- Lines a steel tube in a chair leg so that a castor's stem can be pushed in by hand and stays in when the chair is lifted.
- Tube: bore 18 mm, outside 22, length 24, upright. Its lower end is z = 0. Above it, 6 mm is free under the leg's roof.
- Castor stem: 11 mm across, 22 long, entering from below, with a 16 mm shoulder at its foot. A spring ring of 11.4 mm sits 16 to 18 mm above the shoulder.
- Load: up to 1,620 N through the shoulder, with the wheel 22 mm off the axis.
- The socket must go in without tools and stay in when a castor is pulled out for replacement.
- Indoor floors, 150,000 pieces a year.

This is a wear liner that has to snap in, so it is injection moulded in PA6, which is tough and springy.

A 2 mm flange, 22 mm across, covers the tube's end and takes the castor's shoulder. The contact ring is about 101 mm², so 1,620 N gives 16 MPa on average. The body is 17.9 mm, so that it slides into the 18 mm bore by hand, and the steel tube backs it against the stem's side load. An 18.08 mm body would be a press fit: with PA6 at 1,000 MPa, it gives 2.35 MPa on the 12 mm of body below the slits, which at a friction of 0.3 takes about 480 N.

The bore is 11.3 mm. The stem slides with 0.15 mm a side, and only its 11.4 mm spring ring grips.

A hook of 19.3 mm passes through the tube and opens 0.4 mm above its upper end. Four slits, 1.5 mm wide and starting 14 mm up, free two opposite tongues 6 mm wide, and only these carry the hook; elsewhere the body runs on plain to its top. With two slits and a hook on both halves, the hook would stay 19.1 mm across beside the slits, 1.1 mm too wide for the bore. The hook lies above the end of the stem. Overall length is 29.5 mm, which stays within the free height.

On the way in, each tongue bends inwards by 0.7 mm, which takes about 22 N and strains its root by about 3%. Up the hook's 25° ramp, at the same friction, the two tongues need a push of about 40 N, so the socket goes in by hand. The hook alone then holds it when a castor is pulled out. Its underside is nearly square, so that the pull doesn't wedge the tongues inwards.

The model, in FreeCAD:

```python
"""Castor socket. Its slit end snaps over the top of the nose tube.

z = 0 is the flange's underside, 2 mm below the tube's lower end.
"""

import math

import FreeCAD as App
import Part
from FreeCAD import Vector

LEG_T = 2
LEG_NOSE_D = 26
NOSE_TUBE_H = 24
NOSE_TUBE_WALL = 2
STEM_L = 22
STEM_BORE = 11.3
CUP_FLANGE = 2
CUP_L = 29.5
DRAFT = 0.6  # degrees
CUP_PLAY = 0.05  # on a radius; the body slides into the tube by hand
TONGUE_W = 6
SLIT_W = 1.5

NOSE_TUBE_D = LEG_NOSE_D - 2 * LEG_T


def rounded_outline(corners, r):
    """A wire at distance r around four corners, counter-clockwise seen from +x."""
    arcs = []
    for i, corner in enumerate(corners):
        angles = [math.radians(90 * i + a) for a in (0, 45, 90)]
        arcs.append([corner + Vector(0, r * math.cos(a), r * math.sin(a)) for a in angles])
    edges = []
    for i, arc in enumerate(arcs):
        edges.append(Part.Arc(*arc).toShape())
        edges.append(Part.LineSegment(arc[2], arcs[(i + 1) % 4][0]).toShape())
    return Part.Wire(edges)


def cup_slit(y):
    """A slit on the +x side, y off the axis; it widens outwards by the draft."""
    z0, z1 = STEM_L - 8, CUP_L + 5
    r = 0.6
    y0, y1 = y - SLIT_W / 2 + r, y + SLIT_W / 2 - r
    inner = [
        Vector(0, y1, z1 - r),
        Vector(0, y0, z1 - r),
        Vector(0, y0, z0 + r),
        Vector(0, y1, z0 + r),
    ]
    outer = [p + Vector(NOSE_TUBE_D, 0, 0) for p in inner]
    widening = NOSE_TUBE_D * math.tan(math.radians(DRAFT))
    return Part.makeLoft(
        [rounded_outline(inner, r), rounded_outline(outer, r + widening)], True, True
    )


def revolved(points):
    """A closed (radius, z) profile turned around the z axis."""
    outline = [Vector(x, 0, z) for x, z in points]
    face = Part.Face(Part.makePolygon(outline + outline[:1]))
    return face.revolve(Vector(0, 0, 0), Vector(0, 0, 1), 360)


seat = NOSE_TUBE_D / 2 - NOSE_TUBE_WALL - CUP_PLAY
rim = NOSE_TUBE_D / 2
bore = STEM_BORE / 2
hook = CUP_FLANGE + NOSE_TUBE_H + 0.4
slit_y = (TONGUE_W + SLIT_W) / 2

body = revolved([
    (bore, 0),
    (rim, 0),
    (rim, CUP_FLANGE - 0.1),
    (seat, CUP_FLANGE),
    (seat, CUP_L - 1.2),
    (seat - 0.5, CUP_L - 0.2),
    (bore, CUP_L),
])

# Only the two tongues carry the hook; its ends fall in the slits.
hooks = revolved([
    (seat - 0.5, hook),
    (seat + 0.7, hook + 0.05),
    (seat - 0.5, CUP_L - 0.5),
]).common(Part.makeBox(2 * rim, 2 * slit_y, CUP_L, Vector(-rim, -slit_y, 0)))

result = body.fuse(hooks)
for y in (-slit_y, slit_y):
    slit = cup_slit(y)
    result = result.cut(slit).cut(slit.mirror(Vector(0, 0, 0), Vector(1, 0, 0)))
result = result.removeSplitter()

Part.show(result)
```
